A bolted cross wall in a welded truck case is made narrower than the case, which leaves a gap of nominally 1 mm at each end, and anything from 0.1 to 2 mm after welding. The part wanted fills this gap between the case's side and the wall's flange, which is flat from x 196 to 238 and from z 545 to 682; two M10 bolts clamp the joint through Ø11 holes at x 214, z 568 and 666. Up to 7 kN of racking thrust passes along the joint on one side, and 800 places a year have to be filled.

What the joint needs is a solid pack under both bolts, in whatever thickness the weld has left. So this is a flat sheet part with one outline and many thicknesses: 1 mm is nominal, and the fitter picks from 0.1 to 2 after measuring. DC01 comes in such thin, even sheet. Laser cutting needs no tool, and a new thickness needs only another sheet. Zinc plating keeps rust out of the joint.

The outline is 38 × 128 with corners of R3. It covers nearly the whole flange. The bolts press mainly on a ring some 25 mm across round each hole, but about 47 cm² of steel backs the flange, so it isn't bent. It ends at x 236, 2 mm before the flange's bend, and stays 7 mm above the flange's lower edge and 2 mm below the upper.

The holes are closed circles of Ø11, not open slots. The shim is slid in before the bolts, and can't work its way out afterwards.

CAD program (CadQuery, mm):

```python
"""Wall shim. Fills what the welded case leaves beside the cross wall"""

import cadquery as cq

case_top = 690
deck_t = 8
deck_under = case_top - deck_t
recess_z = 545
nut_wall_bolts = [(214, 666), (214, 568)]
shim_t = 1  # nominal; the fitter picks each shim from 0.1 to 2

x0, x1 = 198, 236
z0, z1 = recess_z + 7, deck_under - 2

bolt_holes = (
    cq.Workplane("XZ")
    .pushPoints(nut_wall_bolts)
    .circle(11 / 2)
    .extrude(shim_t, both=True)
)

result = (
    cq.Workplane("XZ", origin=((x0 + x1) / 2, 0, (z0 + z1) / 2))
    .box(x1 - x0, z1 - z0, shim_t)
    .edges("|Y")
    .fillet(3)
    .cut(bolt_holes)
)
```
